Inside a bent sheet-steel hat on a robot's arm, a 32 mm conduit and a 15 mm cable slide to and fro as the arm swings, and must touch neither steel edges nor the arm. The hat is 55 mm wide and 45.5 mm high inside, with both upper corners cut off at 45° (12.9 mm, measured outside). It is 62 mm long from the crown down to 33 mm above the arm, and its flanks then spread to 100 mm at 14 mm. From the hat's middle, the conduit runs 7 mm to one side, 26 mm above the arm's flat face; the cable runs 16 mm to the other, 12.5 mm above. Make 300 a year of a piece that stays put without screws of its own.

Two closed holes with flared mouths, plus lips, would need a mould with cores, too dear for 300 a year. Sintered PA12 gives the shape directly, slides well and is tumbled smooth. The holes are 33 and 16 mm, half a millimetre clear all round, and widen by 1 mm in radius over the last 6 mm so that a bending line meets no edge. The web between them is 2.2 mm: flares of 1.2 mm would overlap by 0.2 mm at the mouths and leave a sharp edge between the lines. At 1 mm they stay 0.2 mm apart, and the last half millimetre of each is rounded to a radius of 0.6 mm, so that the web ends in a blunt nose. Outside, the liner stands 0.3 mm off the steel, which allows for sintering tolerance. It enters the hat from the open side, and the arm then closes it in. Lips 2.7 mm thick stand in front of the crown's two ends and stop it from sliding along with the cables. Lower down, 2 mm cheeks follow the flanks and reach 3 mm past their edges. Under the cable 4.5 mm of nylon keeps it off the arm.

CAD program (OpenSCAD, mm):

```openscad
// Guide liner. Keeps conduit and welding cable off the hat's edges and off the arm, in holes with flared mouths; lips over the hat's ends hold it.

$fn = 96;
eps = 0.01;

CONDUIT_D = 32;
WELD_D = 15;
GUIDE_T = 2.5;
GUIDE_HALF = 30;
GUIDE_H = 48;
GUIDE_FOOT = 56;
GUIDE_TOP_L = 62;
GUIDE_FOOT_L = 100;
GUIDE_FACET = 12;
GUIDE_FLANK = [[GUIDE_TOP_L / 2, GUIDE_H - GUIDE_FACET - 3], [GUIDE_FOOT_L / 2, 14]];  // the flank's edge: half its length, and height
GUIDE_LANES = [[CONDUIT_D, 7, 26], [WELD_D, -16, 12.5]];  // the liner's holes, across and above its seat
GUIDE_LIP = 3;
GUIDE_PLAY = 0.3;  // how far it stands out

end = GUIDE_TOP_L / 2 + GUIDE_LIP;
top = GUIDE_FLANK[0][1];
inside = GUIDE_HALF - GUIDE_T - GUIDE_PLAY;

function heading(a, b) = atan2(b[1] - a[1], b[0] - a[0]);

// Points of the arc from a to b that leaves a in the direction dir.
function tangent_arc(a, b, dir, steps = 12) =
    let (half = heading(a, b) - dir, chord = norm(b - a))
    [for (i = [0:steps])
        let (t = half * i / steps)
        a + chord * sin(t) / sin(half) * [cos(dir + t), sin(dir + t)]];

// The hat's section, so far inside its outer face; its sides go down to foot.
module guide_section(inset, foot) {
    t = GUIDE_T;
    side = GUIDE_HALF - 2 * t;
    crown = GUIDE_H - 2 * t;
    back = GUIDE_FACET - 2 * t * tan(22.5);
    hull()
        for (way = [1, -1], p = [[side, foot], [side, crown - back], [side - back, crown]])
            translate([way * p[0], p[1]])
                circle(2 * t - inset);
}

// The hat from the side: its flanks narrow toward the top.
module guide_flanks(more = 0) {
    edge = [
        [GUIDE_FOOT_L / 2 + more, 0],
        [GUIDE_FLANK[1][0] + more, GUIDE_FLANK[1][1]],
        [GUIDE_FLANK[0][0] + more, GUIDE_FLANK[0][1]],
        [GUIDE_TOP_L / 2 + more, GUIDE_H]
    ];
    rotate([90, 0, 90])
        linear_extrude(2 * GUIDE_FOOT, center = true)
            polygon([each edge, for (i = [3:-1:0]) [-edge[i][0], edge[i][1]]]);
}

module lip() {
    translate([0, end, 0])
        rotate([90, 0, 0])
            linear_extrude(GUIDE_LIP - GUIDE_PLAY)
                intersection() {
                    guide_section(0, -10);
                    translate([-inside, top + 1])
                        square([2 * inside, GUIDE_H - top]);
                }
}

module hole(d) {
    r = d / 2 + 0.5;
    flare = 1;  // wider flares would meet between the holes
    start = [r, end - 6];
    bend = [r + flare / 2, end - 0.5];
    mouth = [r + flare, end];
    bell = tangent_arc(start, bend, 90);
    rounding = tangent_arc(bend, mouth, 2 * heading(start, bend) - 90);  // rounds the mouth, and with it the web's end
    side = [each bell, for (i = [1:len(rounding) - 1]) rounding[i], [r + flare, end + eps], [0, end + eps]];
    rotate([-90, 0, 0])
        rotate_extrude()
            polygon([each side, for (i = [len(side) - 1:-1:0]) [side[i][0], -side[i][1]]]);
}

difference() {
    union() {
        intersection() {
            rotate([90, 0, 0])
                linear_extrude(2 * GUIDE_FOOT_L, center = true)
                    guide_section(GUIDE_T + GUIDE_PLAY, -10);
            guide_flanks(GUIDE_LIP);
        }
        lip();
        mirror([0, 1, 0]) lip();
    }

    // only cheeks go on along the flanks
    for (way = [0, 1])
        mirror([0, way, 0])
            translate([2 - inside, end, -eps])
                cube([2 * (inside - 2), GUIDE_FOOT_L - end, GUIDE_H + 2 * eps]);

    for (lane = GUIDE_LANES)
        translate([lane[1], 0, lane[2]])
            hole(lane[0]);
}
```
